- One of two discs that roll inside a ring of pins in a robot's reducer and turn its cranks' speed into torque. Four per robot, 6,000 a year.
- Datum: the disc's own centre.
- The ring has 40 fixed pins of 6 mm on a 138 mm circle. The disc orbits with a throw of 1.25 mm and must step on by one pin per turn of the cranks.
- Two cranks drive it at (±40, 0), each through a roller cage 24 x 34 x 10 whose rollers run in the disc.
- Two fixed posts pass through it: 18 wide, round-ended, at radius 44, 26° to each side of 90° and 270°.
- A 38 mm tube stands still in the middle.
- The two discs share 21 mm of height.
- They share 1,030 N m at peak, in grease. Lost motion shows at the torch.

One step per turn means 39 lobes on 40 pins. The flanks keep 0.005 mm to the pins; tips and roots carry nothing, so they get up to 0.03 more.

Rollers run directly on lobes and bores, which calls for hard steel: 100Cr6. The disc is milled and hardened, its faces and bores are ground, and the lobes are then ground from those bores, because hardening moves the outline by more than the gap allows.

At 10 mm it is as wide as its roller cages, and two discs leave 1 mm of the height for running gaps.

The windows are 22 wide. That is 2 mm of room round each post, and 0.75 is left when the disc is fully to one side. The 41 mm middle bore leaves 0.25 to the tube in the same way. A larger bore would thin the web to the crank bores, which is only 2.5 mm.

Four 6.6 mm holes hold the disc down for milling and later let grease through.

The model, in CadQuery:

```python
"""Large cycloid disc."""

import math
import cadquery as cq

PINS = 40  # the discs have one lobe fewer
SPUR_RATIO = 3  # from the input pinion to the planets
LOBE_GAP, LOBE_RELIEF = 0.005, 0.03  # between the ground flanks and the pins, which are chosen by grade to give it; more at tips and roots, which carry nothing
POST_SPAN = 26  # degrees to each side of a carrier post's middle

pin_circle = 138
pin = 6
throw = 1.25
disc = 10  # thickness
module = 1.25
sun = 16  # teeth of the input pinion
cage = (24, 34, 10)  # roller cage on an eccentric
post = (44, 18)  # radius, width
disc_bore = 41

planet = SPUR_RATIO * sun
crank_r = module * (sun + planet) / 2
disc_room = round(throw + 1)


def polar(r, angle, about=(0, 0)):
    return about[0] + r * math.cos(math.radians(angle)), about[1] + r * math.sin(math.radians(angle))


def circle_of(d, count, start=0.0, about=(0, 0)):
    return [polar(d / 2, start + k * 360 / count, about) for k in range(count)]


def posts(room=0.0):
    """The carrier's two posts, or the windows that they pass."""
    r, half = post[0], post[1] / 2 + room
    outline = cq.Workplane("XY")
    for middle in (90, 270):
        start, end = middle - POST_SPAN, middle + POST_SPAN
        outline = (
            outline.moveTo(*polar(r + half, start))
            .threePointArc(polar(r + half, middle), polar(r + half, end))
            .threePointArc(polar(half, end + 90, polar(r, end)), polar(r - half, end))
            .threePointArc(polar(r - half, middle), polar(r - half, start))
            .threePointArc(polar(half, start - 90, polar(r, start)), polar(r + half, start))
            .close()
        )
    return outline.extrude(disc)


def lobes(stock=0.0):
    """The shortened epicycloid that rolls on the pins, as ten arcs a lobe."""
    def point(t):
        way = cq.Vector(*polar(pin_circle / 2, t)) - cq.Vector(*polar(throw, PINS * t))
        normal = (cq.Vector(*polar(pin_circle / 2, t)) - cq.Vector(*polar(throw * PINS, PINS * t))).normalized()
        lever = way.cross(normal).z / (throw * (PINS - 1))
        return way - normal * (pin / 2 - stock + LOBE_GAP + LOBE_RELIEF * (1 - lever**2)**2)
    marks = [(k + f) * 360 / (PINS - 1) for k in range(PINS - 1) for f in (-0.04, 0.04, 0.085, 0.13, 0.2, 0.33, 0.67, 0.8, 0.87, 0.915)]
    return cq.Wire.assembleEdges([cq.Edge.makeThreePointArc(point(a), point((a + b) / 2), point(b)) for a, b in zip(marks, marks[1:] + [marks[0] + 360])])


disc_holes = circle_of(0.73 * pin_circle, 2, 32) + circle_of(0.73 * pin_circle, 2, -32)

# hardened, then its bores are ground, and its lobes are jig-ground from them
result = (
    cq.Workplane("XY")
    .add(lobes())
    .toPending()
    .extrude(disc)
    .cut(posts(disc_room))
    .pushPoints([(0, 0)])
    .circle(disc_bore / 2)
    .cutBlind(disc)
    .pushPoints(circle_of(2 * crank_r, 2))
    .circle(cage[1] / 2)
    .cutBlind(disc)
    .pushPoints(disc_holes)  # they hold it down for milling, and let grease through
    .circle(6.6 / 2)
    .cutBlind(disc)
)
```
